This is the roof of a small camera quadcopter, on which the pilot straps a 60 g battery pack with a 12 mm strap, in a forward or a rearward position. It rests on four upright plates with M2 threads at x ±11.8 mm, y ±36.5 and ±41.5 from the body's centre (y rearward); the front plates rise past it from y = -44.6, and propeller guards leave it 32 mm of width. Two pack leads, 2.3 mm thick, rise side by side at y = 43 and bend forward over its edge, a camera with lenses reaching 17 mm from a pivot at y = -47.5, 13 mm below the roof, tilts up to 50 degrees, and the boards underneath need passing air. Cost matters at 3,000 a year.

The pack needs a flat bed, so all eight screws are countersunk. In 2 mm sheet the sinks go 0.85 mm deep and leave 1.15 mm under the heads. I rout the plate from phenolic laminate, which is cheap and needs no tool.

Two pairs of slots, 3 x 12.4 mm, take the strap in either position. Between each pair lies a window 11.6 x 28 mm, which saves mass and lets air through where the pack leaves it open; 2.7 mm of sheet remains between slot and window.

The plate is 28.6 mm wide at the screws and 26.8 mm between them. The front edge is arched back to y = -39, which lets the upper lens swing well past 50 degrees. The rear edge is arched to y = 40.5, which keeps it 1.3 mm from the rising leads, and its upper corner has a 1 mm radius so that it doesn't cut them where they bend. Small round holes near the slots and the rear edge complete it.

CAD program (FreeCAD, mm):

```python
"""Top plate."""

import FreeCAD as App
import Part
from FreeCAD import Vector

M2_CLEAR = 2.2
WASHER_T = 0.3
CORNERS = [(-1, -1), (1, -1), (1, 1), (-1, 1)]
TOP_T = 2
BODY_HALF = 14.3
BODY_END = 44.3
STACK_Y, STACK_PITCH = 17, 20  # 20 x 20 M2 board standard
FRAME_SCREW_Y = (36.5, 41.5)
TOP_HALF, EAR_FROM, SUNK_D = 13.4, 33.5, 3.9
ARCH_HALF, FRONT_ARCH_Y, REAR_ARCH_Y = 9.6, 39, 40.5
REAR_ARCH_R = (ARCH_HALF ** 2 + (BODY_END - REAR_ARCH_Y) ** 2) / (2 * (BODY_END - REAR_ARCH_Y))
ARCH_ROUND = 1  # the pack leads bend forward over this rounded edge
WINDOW_W, WINDOW_L, WINDOW_CROWN, WINDOW_R = 11.6, 28, 3.5, 2
STRAP_SLOT = (3, 12.4, 1)
TIE_HOLE_D, TIE_HOLE_X, TIE_HOLE_Y, AERIAL_HOLE_D, AERIAL_HOLE_Y = 2, 3.5, 38.5, 3, 36.5
CAMERA_W = 19  # micro FPV camera standard
SIDE_T = 4
SIDE_IN = CAMERA_W / 2 + WASHER_T
SIDE_X = SIDE_IN + SIDE_T / 2
FRAME_POINTS = [(sx * SIDE_X, sy * y) for sx, sy in CORNERS for y in FRAME_SCREW_Y]
CUT_Z, CUT_H = -1, TOP_T + 2  # through cuts overshoot both faces


def arc(a, b, c):
    return Part.Arc(Vector(*a), Vector(*b), Vector(*c)).toShape()


def prism(edges, height):
    return Part.Face(Part.Wire(edges)).extrude(Vector(0, 0, height))


def upright_edges(shape):
    return [e for e in shape.Edges if e.BoundBox.ZLength > TOP_T / 2]


def top_blank():
    edges = []
    for side, arch_y in ((-1, REAR_ARCH_Y), (1, -FRONT_ARCH_Y)):
        points = [Vector(side * x, -side * end * y, 0) for end, order in ((-1, 1), (1, -1)) for x, y in
                  [(ARCH_HALF, BODY_END), (BODY_HALF, BODY_END), (BODY_HALF, EAR_FROM + 1), (TOP_HALF, EAR_FROM - 1)][::order]]
        edges += Part.makePolygon(points).Edges
        edges.append(arc((side * ARCH_HALF, -side * BODY_END, 0), (0, arch_y, 0), (-side * ARCH_HALF, -side * BODY_END, 0)))
    blank = prism(edges, TOP_T)
    blank = blank.makeFillet(1.5, [e for e in upright_edges(blank) if abs(e.CenterOfMass.y) > BODY_END - 0.01])
    return blank.makeFillet(3, [e for e in upright_edges(blank) if abs(e.CenterOfMass.y) < EAR_FROM + 1.01])


def top_window():
    edges = []
    x, y = WINDOW_W / 2, WINDOW_L / 2 - WINDOW_CROWN
    for s in (-1, 1):
        edges.append(Part.LineSegment(Vector(s * x, s * y, CUT_Z), Vector(s * x, -s * y, CUT_Z)).toShape())
        edges.append(arc((s * x, -s * y, CUT_Z), (0, -s * WINDOW_L / 2, CUT_Z), (-s * x, -s * y, CUT_Z)))
    window = prism(edges, CUT_H)
    return window.makeFillet(WINDOW_R, upright_edges(window))


def strap_slot():
    width, length, radius = STRAP_SLOT
    slot = Part.makeBox(width, length, CUT_H, Vector(-width / 2, -length / 2, CUT_Z))
    return slot.makeFillet(radius, upright_edges(slot))


def hole(diameter, x, y):
    return Part.makeCylinder(diameter / 2, CUT_H, Vector(x, y, CUT_Z))


window = top_window()
slot = strap_slot()
cuts = []
for stack_y in (-STACK_Y, STACK_Y):
    cuts.append(window.translated(Vector(0, stack_y, 0)))
    for x in (-STACK_PITCH / 2, STACK_PITCH / 2):
        cuts.append(slot.translated(Vector(x, stack_y, 0)))
        for y in (-STACK_PITCH / 2, STACK_PITCH / 2):
            cuts.append(hole(TIE_HOLE_D, x, stack_y + y))
for x in (-TIE_HOLE_X, TIE_HOLE_X):
    cuts.append(hole(TIE_HOLE_D, x, TIE_HOLE_Y))
cuts.append(hole(AERIAL_HOLE_D, 0, AERIAL_HOLE_Y))
cuts += [hole(M2_CLEAR, x, y) for x, y in FRAME_POINTS]
plate = top_blank().cut(cuts)

# 90 degree countersinks
sink_depth = (SUNK_D - M2_CLEAR) / 2
plate = plate.cut([Part.makeCone(M2_CLEAR / 2, SUNK_D / 2, sink_depth, Vector(x, y, TOP_T - sink_depth))
                   for x, y in FRAME_POINTS])

# Rounded rear arch edge, with the profile drawn on the far side of the arch axis to keep the seam off the plate
axis_y = REAR_ARCH_Y + REAR_ARCH_R
edge_y = axis_y + REAR_ARCH_R
inner, outer = edge_y - ARCH_ROUND, edge_y + ARCH_ROUND
low, high = TOP_T - ARCH_ROUND, TOP_T + ARCH_ROUND
bend = ARCH_ROUND * 0.5 ** 0.5
profile = Part.makePolygon([Vector(0, outer, TOP_T), Vector(0, outer, high), Vector(0, inner, high),
                            Vector(0, inner, low), Vector(0, edge_y, low)]).Edges
profile.append(arc((0, edge_y, low), (0, outer - bend, low + bend), (0, outer, TOP_T)))
rounding = Part.Face(Part.Wire(profile)).revolve(Vector(0, axis_y, 0), Vector(0, 0, 1), 360)
plate = plate.cut(rounding)

result = plate.removeSplitter()
Part.show(result)
```
